The last bone of a robot finger swings on a 3 mm pin at the end of the bone before it and carries a soft fingertip. With that pin as origin, X towards the tip and Z to the back of the hand, the mating tongue is 6 mm thick with a 5.2 mm end radius, a flat link pulls on a 2 mm stud at x = 1.7, z = −5.2 on the +Y side, starting at y = 6.25, and the leg of a 0.4 mm wire spring lies along X at y = 0.9, z = 3.3; the silicone tip, 14 mm in diameter, seats at x = 20 and has a 19 mm deep socket of 7 mm bore with a 7.6 mm undercut 5.6 mm in, from where it narrows to 5 mm at its bottom. About 6 N can press across the tip, 46 mm from the pin, before the finger yields. Hands come in yearly lots of 200, with four of these in each.

At the tip, 6 N × 46 mm makes 0.28 N m about the pin. The link's stud is only 5.5 mm from it, so the link pulls with at least 50 N. That calls for metal round the stud. I investment cast the bone in A356, which forms fork, lobe and barbed peg in one piece, and ream the two pin bores 0.02 mm tight.

The fork is 12.4 mm wide with a 6.5 mm slot, leaving 0.25 mm each side of the tongue and 0.5 mm beyond its round end. Each cheek is about 3 mm thick. A lobe of 2.8 mm radius carries the stud on the palm side.

From the fork the neck swells to 13.4 mm, almost flush with the soft tip. The peg is 7 mm thick and tapers to 5 mm at its end, so that the silicone slides on, and its barb then keeps the tip seated while silicone adhesive cures. The barb is only 0.3 mm high and slopes on both sides, so it is the adhesive that must hold the tip against pulling. A 1 mm hole in the slot's floor takes the spring's leg.

The model, in CadQuery:

```python
"""Distal."""

import math
import cadquery as cq

PRESS = 0.02
FINGER_NECK = 20
PAD_D, PAD_PEG, PAD_BARB, PAD_PEG_LENGTH = 14, 7, 7.6, 19
FORK_OUTER, FORK_TONGUE, FORK_PLAY, FORK_TIP_R = 6.2, 3, 0.25, 5.2
# 4 to 8 N mm; holds all pins of a finger on their gripping side
SPRING_WIRE, SPRING_R, SPRING_SLOT, SPRING_HOLE, SPRING_HOLE_END = 0.4, 3.3, 2.8, 1, 9.2
LINK_CRANK, LINK_MOVING = 5.5, -72
PIN = 3
SMALL_PIN = 2


def polar(r, angle):
    return r * math.cos(math.radians(angle)), r * math.sin(math.radians(angle))


def pin_hole(x, z, d, y0, y1):
    """A hole along Y, from y0 to y1."""
    return cq.Workplane("XZ", origin=(x, y0, z)).circle(d / 2).extrude(y0 - y1)


LEG_Y, LEG_Z = (SPRING_SLOT - SPRING_HOLE) / 2, SPRING_R - (SPRING_HOLE - SPRING_WIRE) / 2
SLOT_FLOOR = FORK_TIP_R + 0.5


def peg_profile(start):
    """Points (x, r) of the barbed peg."""
    r, barb, end = PAD_PEG / 2, PAD_BARB / 2, start + PAD_PEG_LENGTH
    return [(start, 0), (start, r), (start + 5, r), (start + 5.6, barb), (end, r - 1), (end, 0)]


def distal_casting(neck):
    tip = cq.Workplane("XZ").circle(FORK_TIP_R).extrude(FORK_OUTER, both=True)
    crank = (
        cq.Workplane("XZ")
        .pushPoints([polar(LINK_CRANK / 2, LINK_MOVING)])
        .slot2D(LINK_CRANK + 5.6, 5.6, LINK_MOVING)
        .extrude(FORK_OUTER, both=True)
    )

    root = cq.Sketch().rect(2 * FORK_OUTER - 0.2, 9.6).vertices().fillet(1.5)
    end = cq.Sketch().rect(PAD_D - 0.6, PAD_D - 0.6).vertices().fillet(6.4)
    body = (
        cq.Workplane("YZ", origin=(1, 0, 0))
        .placeSketch(root, end.moved(cq.Location(cq.Vector(0, 0, neck - 1))))
        .loft()
    )

    peg = cq.Workplane("XZ").polyline(peg_profile(neck)).close().revolve(360, (0, 0, 0), (1, 0, 0))

    # the gap between the two cheeks, with round corners at its floor
    gap = (
        cq.Workplane("XY", origin=(-10, 0, 0))
        .box(SLOT_FLOOR + 10, 2 * (FORK_TONGUE + FORK_PLAY), 20, centered=(False, True, True))
        .edges("|Z and >X")
        .fillet(0.7)
    )
    return tip.union(crank).union(body).union(peg).cut(gap)


neck = FINGER_NECK

leg_hole = (
    cq.Workplane("YZ", origin=(SLOT_FLOOR, LEG_Y, LEG_Z))
    .circle(SPRING_HOLE / 2)
    .extrude(SPRING_HOLE_END - SLOT_FLOOR)
)

result = (
    distal_casting(neck)
    .cut(pin_hole(0, 0, PIN - PRESS, -FORK_OUTER, FORK_OUTER))
    .cut(pin_hole(*polar(LINK_CRANK, LINK_MOVING), SMALL_PIN - PRESS, FORK_TONGUE, FORK_OUTER))
    .cut(leg_hole)
)
```
